Under a motor's rear cover two plugs wait for the robot's harness. This part holds them and takes the pull of the cables. Datum: the motor's axis on the housing's inner wall, x across, y toward the cable entry.

- Power plug: 24 × 12.5 mm, centred on x = -35.5. Signal plug: 10.5 × 7.5 mm, on x = 38.5. Both point along +y, are pushed in from -y, and snap into a panel 2 mm thick whose rear face is at y = -14. They lie close to the wall.
- The wall has M3 threads at (±19, 36), and 7 mm screw heads at (±29.3, 29.3).
- A round boss, 42.5 mm across, stands on the axis, with 12 mm clamps at radius 23.5, at 0°, 120° and 240°.
- The harness needs places for cable ties near y = 60.
- Room: 109 mm across, open toward +y to y = 85; 20 mm high, but only 14 mm past y = 52. Toward +y the wall ends 58 mm from the axis; beyond it the connection box has a pocket 18 mm deep.
- 10,000 a year.

The plugs snap into a 2 mm panel, so the whole bracket is 2 mm sheet. DX51D comes galvanised and needs no coating afterwards.

A flat foot lies on the wall, cut out like a horseshoe round the boss and its clamps. Two legs stand up from its edge, 18 mm high, both on the same bend line, so one stroke of the press brake forms them. Each has a window 0.2 mm larger than its plug. The windows run down through the bend, which lets the plugs lie on the foot instead of above the bend's radius.

The foot has 3.4 mm holes for its two screws and 8.5 mm clearances round the heads that stand on the wall. Toward the cable entry it runs out in a tongue 32 mm wide, to y = 65. Three slots in it take cable ties, so that a pull on the harness ends in the screws and not in the plugs.

The model, in build123d:

```python
"""Plug bracket."""

from math import cos, radians, sin
from build123d import *

SIDE = 120
QUARTERS = (0, 90, 180, 270)
CLEARANCE = {3: 3.4, 4: 4.5, 5: 5.5, 6: 6.6, 8: 9}
RESOLVER_BOSS_D = 42.5
BRACKET_SCREWS = [(-19, 36), (19, 36)]
BRAKE_PCD = 83
CLEAT_D = 12
PLUG_PLAY = 0.2
POWER_PLUG = (24, 12.5, -35.5, 5.7, 4)  # width, height, x, pitch, columns
SIGNAL_PLUG = (10.5, 7.5, 38.5, 3, 3)
BRACKET_T = 2
BRACKET_BEND_R = 2
BRACKET_LEGS = [(-51.2, -19.8), (30, 47)]
BRACKET_BEND_Y, BRACKET_H, BRACKET_D, BRACKET_BAND_Y, BRACKET_HEAD_D = -10, 18, 105, 28, 8.5
BRACKET_TONGUE = (32, 65)  # width, end; it reaches over the box's pocket
TIE_SLOT = (3.5, 2.5, 11, 61)  # length, width, pitch, y; two ties relieve the arm's harness and earth its screens


def polar(r, angle):
    return r * cos(radians(angle)), r * sin(radians(angle))


def on_circle(pcd, angles):
    return [polar(pcd / 2, a) for a in angles]


DIAGONALS = [a + 45 for a in QUARTERS]


def discs(points, d, z=0):
    with BuildSketch(Plane.XY.offset(z)) as sketch:
        with Locations(*points):
            Circle(d / 2)
    return sketch.sketch


BRAKE_SCREWS = on_circle(BRAKE_PCD, DIAGONALS)


def bracket_foot():
    """A horseshoe round the resolver's boss and its cleats, with a tongue for the harness's ties."""
    (left, left_in), (right_in, right) = BRACKET_LEGS
    clear, y0, y1 = RESOLVER_BOSS_D / 2 + 1.2, BRACKET_BEND_Y, BRACKET_BAND_Y
    length, width, pitch, tie_y = TIE_SLOT
    with BuildSketch() as foot:
        Circle(BRACKET_D / 2)
        Polygon((left, y0), (right, y0), (right, SIDE), (left, SIDE), align=None, mode=Mode.INTERSECT)
        Rectangle(*BRACKET_TONGUE, align=(Align.CENTER, Align.MIN))
        Polygon((left_in, y0), (right_in, y0), (right_in, y1 / 2), (right_in - y1 / 2, y1), (CLEAT_D / 2 - clear, y1), (-clear, y1 - CLEAT_D / 2),
                (-clear, y0 / 3), align=None, mode=Mode.SUBTRACT)
        fillet([v for v in foot.vertices() if v.Y > y0 + 1], BRACKET_T)
        add(discs(BRACKET_SCREWS, CLEARANCE[3]), mode=Mode.SUBTRACT)
        add(discs(BRAKE_SCREWS, BRACKET_HEAD_D), mode=Mode.SUBTRACT)
        with Locations(*[(k * pitch, tie_y) for k in (-1, 0, 1)]):
            SlotOverall(length, width, rotation=90, mode=Mode.SUBTRACT)
    return foot.sketch


def bracket_legs():
    """Both legs, by x and height over the partition: each has a window that runs down through the bend, so that its plug lies on the foot."""
    with BuildSketch() as legs:
        for x0, x1 in BRACKET_LEGS:
            Polygon((x0, 0), (x1, 0), (x1, BRACKET_H), (x0, BRACKET_H), align=None)
        fillet(legs.vertices().group_by(Axis.Y)[-1], BRACKET_T)
        for width, height, x, *_ in (POWER_PLUG, SIGNAL_PLUG):
            with Locations((x, 0)):
                Rectangle(width + PLUG_PLAY, BRACKET_T + height + PLUG_PLAY, align=(Align.CENTER, Align.MIN), mode=Mode.SUBTRACT)
    return legs.sketch


BRACKET_RISE = BRACKET_BEND_R + BRACKET_T
BRACKET_BACK_Y = BRACKET_BEND_Y - BRACKET_RISE

with BuildPart() as bracket:
    with BuildSketch(Plane.YZ):
        with Locations((BRACKET_BEND_Y, BRACKET_RISE)):
            Circle(BRACKET_RISE)
            Circle(BRACKET_BEND_R, mode=Mode.SUBTRACT)
            Rectangle(BRACKET_RISE, BRACKET_RISE, align=(Align.MAX, Align.MAX), mode=Mode.INTERSECT)
        with Locations((BRACKET_BACK_Y, BRACKET_RISE)):
            Rectangle(BRACKET_T, BRACKET_H - BRACKET_RISE, align=(Align.MIN, Align.MIN))
    extrude(amount=SIDE / 2, both=True)
    extrude(Plane.XZ * bracket_legs(), SIDE / 2, both=True, mode=Mode.INTERSECT)
    extrude(bracket_foot(), BRACKET_T, dir=(0, 0, 1))

result = bracket.part
```
